A battery tray swings out of the side of a work platform on two hinge leaves, and something must carry the pan's weight into them. Take heights from the pan's underside and depths inward from the back of the tray's 6 mm door. The pan's end wall is 358 mm deep and 135 mm high, with a bottom bend of 11 mm outside radius. The leaves are level 12 mm plates that reach 53 mm in from the door, at heights of 86 to 98 and 255 to 267 mm. The loaded tray weighs 150 kg, centred 160 mm inward of the hinge line; its lever along the door is the door's own to carry. It must swing out under an edge at 322 mm. The yearly need is 6,000, two per machine.

The upper leaf sits 120 mm above the pan's rim. Held by the door alone, it would bend that 6 mm sheet, because the tray's weight tips inward and pulls the hinges, square to the door, with 150 × 9.81 × 160/169 = 1.4 kN.

An upright plate on the pan's end wall takes this pull in its own plane. It is 6 mm mild steel, laser-cut and welded to pan, door and both leaves. At the pan's rim it is about 300 mm deep, so the stress there is only about 2 MPa.

Its lower edge starts 18 mm up, clear of the pan's bend. It reaches 319 mm inward along the wall, then slopes up to a top edge 65 mm wide, which covers the full 53 mm of the upper leaf. The top, at 279 mm, passes 43 mm under the edge.

The model, in CadQuery:

```python
"""Tray cheek. Leads the pan's weight into the hinge leaves.

The pan's underside is at z = 141 and the back of the door at y = 579; inward is -y.
"""

import cadquery as cq

SKIN = 6
HALF_W = 585
INSIDE_Y = HALF_W - SKIN
TRAY_LUG_Z = (226, 395)
PAN_W = 374
PAN_H = 135
PAN_Z = 141

top, inner = TRAY_LUG_Z[1] + 25, INSIDE_Y - PAN_W + 55
cheek = (
    cq.Workplane("YZ")
    .polyline(
        [
            (inner, PAN_Z + 18),
            (INSIDE_Y, PAN_Z + 18),
            (INSIDE_Y, top),
            (INSIDE_Y - 65, top),
            (inner, PAN_Z + PAN_H - 10),
        ]
    )
    .close()
    .extrude(SKIN / 2, both=True)
)

result = cheek
```
